One lever takes the pull of a crank's connecting rod and rocks the shaft that raises a robot's load. The shaft is a hexagon of 28.575 mm across flats. The rod's pin, M16 with a 20 mm shoulder, stands 70 mm from the shaft's axis, 45° from a corner of the hexagon. The face it stands on must lie in line with the crank's, whose plate is 19.05 mm thick and has the same mid-plane as this lever. The rod pulls with 6.4 kN in normal work, and with 13.5 kN if the lift jams at mid-stroke. The lever must be fixed along the shaft by an M8 dog-point screw in that mid-plane, square to the flat that faces 105° away from the pin's direction, where the shaft has a dimple for the screw's point. We make 2,000 a year.

I cut it from the crank's thickness of plate, 19.05 mm of S355. With a common mid-plane the two faces line up, and the rod runs straight between them. The thickness also gives the M16 pin a full thread.

The hub's radius is 28 mm and the eye's 20 mm, with straight flanks between them. The weakest section passes through the hexagon and the set screw's hole. In a jam it takes 13.5 kN × 70 mm = 945 N m, which makes roughly 200 MPa against a yield of about 350. Normal work gives less than half of that.

The hexagon is broached to 28.65 mm, which keeps the lever's play on the shaft small. The set screw has nearly 14 mm of thread between the hub's edge and the flat.

CAD program (OpenSCAD, mm):

```openscad
// Drive lever.

$fn = 96;
eps = 0.01;

ARM = 70;
ARM_T = 19.05;
ARM_HUB_R = 28;
LEVER_EYE_R = 20;
HEX_HOLE = 28.65;
ROD_PIN_THREAD = 16;

SET_SCREW_ANGLE = 210;  // square to a flat of the hexagon

angle = -45;

module arm_outline(hub, eye, length, angle) {
    rotate(angle)
        hull() {
            circle(hub);
            translate([length, 0])
                circle(eye);
        }
}

difference() {
    linear_extrude(ARM_T)
        difference() {
            arm_outline(ARM_HUB_R, LEVER_EYE_R, ARM, angle);
            circle(HEX_HOLE / 2 / cos(30), $fn = 6);
        }

    rotate(angle)
        translate([ARM, 0, -eps])
            cylinder(d = ROD_PIN_THREAD, h = ARM_T + 2 * eps);

    translate([0, 0, ARM_T / 2])
        rotate([0, 90, SET_SCREW_ANGLE])
            cylinder(r = 4, h = ARM_HUB_R + 1);
}
```
